This piece closes the top of a small humanoid robot's trunk and carries its head. Ten are needed a year. Datum: the neck axis; x to the robot's left, y to its back, in mm.

- Rests on two upright frames, 5 thick, centred at x = ±40.5, from y = -31 to 46. M2 threads in them: y = -18, 3 and 24 for this piece; y = -12 and 32 for rails that lie on top and are screwed through it.
- Neck motor's fixed horn: four M2 threads on a 14 circle, at 45° to the axes, screwed from below. A 34 washer bears on the top face around it.
- Leads pass up through a grommet for an 11 hole at y = 27.
- USB socket on top: M2 screws at x = -21 and 3, y = 40; its lead comes up between them.
- Shoulder covers turn past at x = ±44.5; the chest shell ends at y = -31.5.
- Loads: 4 N m of twist from the motor; 16 N sideways, 80 above the plate, when the robot lies on its head.

Everything here is a hole pattern in one plane, so a flat laser-cut sheet does it, without a bend. I choose 5052 aluminium, 2.5 mm thick. The sideways load gives 16 N x 80 mm = 1.3 N m at the neck, and half of it runs to each frame. In a strip only as wide as the washer that is 640 / (34 x 2.5²/6) = 18 MPa, which leaves a wide reserve for knocks. The thickness also gives the USB socket's M2 screws their five threads, so they need no nuts.

The plate is 87.6 x 77 mm and stays 0.7 mm inside the turning shoulder covers. The six frame screws are countersunk, so that the rails can lie flat over them. The rails' own holes are plain 2.2 mm clearance. A 7 mm hole lies at the centre of the horn's pattern, and a 9 x 5 mm opening lets the USB lead through.

The model, in OpenSCAD:

```openscad
// Top plate. Here the neck axis stands at x = 0, y = 14, and the plate's underside lies at z = 112.

$fn = 96;

HEAVY = 2.5;
PLATE = 5;
M2 = 2;
M2_CLEAR = 2.2;
M2_SINK = 4.5;
HORN_PCD = 14;
FRAME_X = 43;
FRAME_Y = [-17, 60];
FRAME_TOP = 112;
FRAME_MID = FRAME_X - PLATE / 2;
FRAME_CROWN = [2, 46];
TOP_TIES = [-4, 17, 38];
RADIO_AT = [-9, 54];
RADIO_HOLES = 24;
NECK_Y = 14;
GROMMET_Y = 41;
GROMMET_HOLE = 11;
eps = 0.01;

function about(size, middle = 0) = [middle - size / 2, middle + size / 2];

// The four screws of a horn whose face is at centre.
function horn_holes(centre) =
    let (step = HORN_PCD / 2 * sqrt(0.5))
    [for (i = [-1, 1], j = [-1, 1]) centre + step * [i, j]];

function both(spots) = [for (way = [1, -1], p = spots) [way * p[0], p[1]]];

RAIL_AT = [for (y = FRAME_CROWN) [FRAME_MID, y]];
TOP_SCREWS = [for (y = TOP_TIES) [FRAME_MID, y]];
RADIO_SCREWS = [for (way = [1, -1]) RADIO_AT + [way * RADIO_HOLES / 2, 0]];

top = FRAME_TOP + HEAVY;
neck = [0, NECK_Y];

module oblong(us, vs, radius) {
    offset(r = radius) offset(delta = -radius)
        translate([us[0], vs[0]])
            square([us[1] - us[0], vs[1] - vs[0]]);
}

// Holes down through the plate; sink is a 90 degree countersink's width.
module bore(spots, diameter, sink = 0) {
    for (spot = spots)
        translate([spot[0], spot[1], top]) {
            translate([0, 0, -HEAVY - eps])
                cylinder(d = diameter, h = HEAVY + 2 * eps);
            if (sink > 0) {
                depth = (sink - diameter) / 2;
                translate([0, 0, -depth])
                    cylinder(r1 = diameter / 2, r2 = sink / 2 + eps, h = depth + eps);
            }
        }
}

difference() {
    translate([0, 0, FRAME_TOP])
        linear_extrude(HEAVY)
            oblong(about(2 * FRAME_X + 1.6), FRAME_Y, 2);
    bore([neck], 7);
    bore(concat(horn_holes(neck), both(RAIL_AT)), M2_CLEAR);
    bore(both(TOP_SCREWS), M2_CLEAR, M2_SINK);
    bore(RADIO_SCREWS, M2);
    bore([[0, GROMMET_Y]], GROMMET_HOLE);
    // way for the USB socket's lead
    translate([0, 0, FRAME_TOP - eps])
        linear_extrude(HEAVY + 2 * eps)
            oblong(about(9, RADIO_AT[0]), about(5, RADIO_AT[1]), 2);
}
```
